Close the underside of a small hobby servo, carry its control board and anchor the four screws that clamp the case. Measure from the middle of the underside: x along the case, z up.

The body may not exceed 22 x 8 mm. The case above meets this part at z = 5.9, or 3.9 beyond x = 2.8. Its spigot, 6.58 mm wide from x = -10.29 to 0.7 and relieved to 0.96 mm radius round the two screws there, enters from above. The board is 20.2 x 6.3 x 0.6 mm, notched to 1.1 mm radius round each screw and cut back to y = -2.4 beyond x = 4.45. It lies with its underside at z = 2, and at least 1.1 mm must stay free below it for components. A 6 mm motor stands at (7.25, 0.25) with its foot at z = 2.7. The 0.9 mm screws come down at (±10.1, ±3.1) to z = 1, threaded over their last 3 mm. A flat lead, 2.1 x 0.7 mm, runs down the -y face at x = 6.5 and must not add to the width. We need 100,000 a year.

The board and spigot leave little of the 8 mm width, so the walls are 0.65 mm. Unfilled nylon fills that, moulded with the opening upward and 0.5 degrees of draft.

The floor is 0.7 mm thick, which leaves 1.3 mm under the board for its components. Four small ledges carry the board by its edges at z = 2.

Each screw has a corner boss of 0.9 mm radius with a 0.72 mm pilot, so about 0.5 mm of plastic surrounds the pilot where the thread grips. The pilots start at z = 3.9 at all four corners. The two under the higher rim are opened to 1.05 mm above that, so all the screws grip over the same length.

A groove 0.75 mm deep and 2.4 mm wide takes the lead. The wall steps inward behind it, and is scooped out for the motor's foot. About 0.45 mm remains there.

The model, in build123d:

```python
"""Bottom cup."""

import math
from build123d import *

LENGTH = 22
WIDTH = 8
CORNER_R, BOTTOM_END_R = 0.6, 1.2
CUP_SEAM, CUP_SEAM_LOW, SEAM_STEP_X = 5.9, 3.9, 2.8
WALL, CUP_WALL, DRAFT = 0.8, 0.65, 0.5
ROOM = 0.15  # the scoop for the motor's foot ends this far below the board's top
LEAD_IN, FINE_LEAD_IN = 0.3, 0.12  # at the mouths of seats; the fine one where the wall has no room for more
SCREW_PITCH = (20.2, 6.2)
SCREW_CLEAR_D, SCREW_PILOT_D, SCREW_PILOT_Z, SCREW_BOSS_R = 1.05, 0.72, 0.6, 0.9
EXIT_X = 6.5
EXIT_WIDTH = 2.4
GROOVE_DEPTH = 0.75
GROOVE_R = 0.3
CUP_FLOOR = 0.7
MOTOR = (7.25, 0.25)  # off centre, so that the lead passes beside it
END_FLOAT = 0.05
BOARD_T = 0.6
BOARD_Z = 2
BOARD_TOP = BOARD_Z + BOARD_T
LEDGE_X = (-7, 3.5)
LEDGE = (1.2, 0.5)
MOTOR_D = 6


def pull(z_from, z_to, taper=0, mode=Mode.ADD, outline=None):
    """Extrudes the outline, or else the sketch just drawn, between two heights, narrowing from the first by the taper."""
    solids = extrude(outline, amount=abs(z_to - z_from), dir=(0, 0, 1), mode=Mode.PRIVATE).solids()
    if taper:
        solids = [solid.draft(solid.faces().filter_by(Plane.XY, reverse=True), Plane.XY, taper) for solid in solids]
    add([Pos(0, 0, z_from) * (solid if z_to > z_from else solid.mirror(Plane.XY)) for solid in solids], mode=mode)


def round_feature(at, d_from, d_to, z_from, z_to, mode):
    """A cylinder or cone along z."""
    (low, d_low), (high, d_high) = sorted([(z_from, d_from), (z_to, d_to)])
    with Locations((*at, (low + high) / 2)):
        if d_low == d_high:
            Cylinder(d_low / 2, high - low, mode=mode)
        else:
            Cone(d_low / 2, d_high / 2, high - low, mode=mode)


def seat(at, d, z_mouth, z_end, lead_in=LEAD_IN):
    """A hole, chamfered at its mouth."""
    round_feature(at, d, d, z_mouth, z_end, Mode.SUBTRACT)
    if lead_in:
        round_feature(at, d + 2 * lead_in, d, z_mouth, z_mouth + math.copysign(lead_in, z_end - z_mouth), Mode.SUBTRACT)


def patch(x_from, x_to, y_from=-WIDTH, y_to=WIDTH, mode=Mode.ADD):
    """A rectangle between these limits, in the sketch being drawn."""
    with Locations(((x_from + x_to) / 2, (y_from + y_to) / 2)):
        Rectangle(abs(x_to - x_from), abs(y_to - y_from), mode=mode)


def edges_at(part, z):
    return [edge for edge in part.edges() if abs(edge.bounding_box().min.Z - z) + edge.bounding_box().size.Z < 1e-4]


SCREWS = [(sx * SCREW_PITCH[0] / 2, sy * SCREW_PITCH[1] / 2) for sx in (-1, 1) for sy in (-1, 1)]
EXIT = (EXIT_X - EXIT_WIDTH / 2, EXIT_X + EXIT_WIDTH / 2)
CUP_INNER_Y = WIDTH / 2 - CUP_WALL


def room_outline(inset=0, wall=WALL):
    """The inside of the walls, with a screw boss in each corner."""
    with BuildSketch() as room:
        Rectangle(LENGTH - 2 * (wall + inset), WIDTH - 2 * (wall + inset))
        with Locations(*SCREWS):
            Circle(SCREW_BOSS_R + inset, mode=Mode.SUBTRACT)
        fillet(room.vertices(), 0.4 - inset)
    return room.sketch


groove_y = GROOVE_DEPTH - WIDTH / 2
with BuildPart() as cup:
    with BuildSketch():
        Rectangle(LENGTH, WIDTH)
    pull(CUP_SEAM, 0, DRAFT)
    fillet(ShapeList(edges_at(cup, 0)).filter_by(Axis.Y), BOTTOM_END_R)
    fillet([edge for edge in cup.edges() if edge.center().Z < CUP_SEAM - 1 and edge.bounding_box().size.Y < 1], CORNER_R)
    # Room for the board; the wall steps in behind the lead's groove, and is scooped out for the motor's foot
    with BuildSketch():
        add(room_outline(wall=CUP_WALL))
        patch(EXIT[0] - CUP_WALL, EXIT[1] + CUP_WALL, -WIDTH, groove_y + CUP_WALL, Mode.SUBTRACT)
    pull(CUP_SEAM, CUP_FLOOR, DRAFT, Mode.SUBTRACT)
    fillet(edges_at(cup, CUP_FLOOR), 0.3)
    seat(MOTOR, MOTOR_D + 2 * END_FLOAT, CUP_SEAM, BOARD_TOP - ROOM, 0)
    with BuildSketch(Plane.YZ.offset(EXIT_X)) as groove:
        foot_y = groove_y + CUP_SEAM_LOW * math.tan(math.radians(DRAFT))
        Polygon((-WIDTH, CUP_SEAM_LOW), (-WIDTH, -1), (0, -1), (0, 0), (foot_y, 0), (groove_y, CUP_SEAM_LOW), align=None)
        fillet(groove.vertices().sort_by_distance((groove_y, 0))[0], GROOVE_R)
    extrude(amount=EXIT_WIDTH / 2, both=True, mode=Mode.SUBTRACT)
    # The rim steps down under the motor
    with BuildSketch():
        patch(SEAM_STEP_X, LENGTH)
    pull(CUP_SEAM_LOW, CUP_SEAM, mode=Mode.SUBTRACT)
    # Ledges that carry the board
    with BuildSketch():
        with Locations(*[(x, side * CUP_INNER_Y) for x in LEDGE_X for side in (-1, 1)]):
            Rectangle(LEDGE[0], 2 * LEDGE[1])
    pull(CUP_FLOOR - END_FLOAT, BOARD_Z, DRAFT)
    # Pilots for the case screws, all starting at the lower rim
    for screw in SCREWS:
        if screw[0] < SEAM_STEP_X:
            seat(screw, SCREW_CLEAR_D, CUP_SEAM, CUP_SEAM_LOW, FINE_LEAD_IN)
        seat(screw, SCREW_PILOT_D, CUP_SEAM_LOW, SCREW_PILOT_Z, FINE_LEAD_IN)

result = cup.part
```
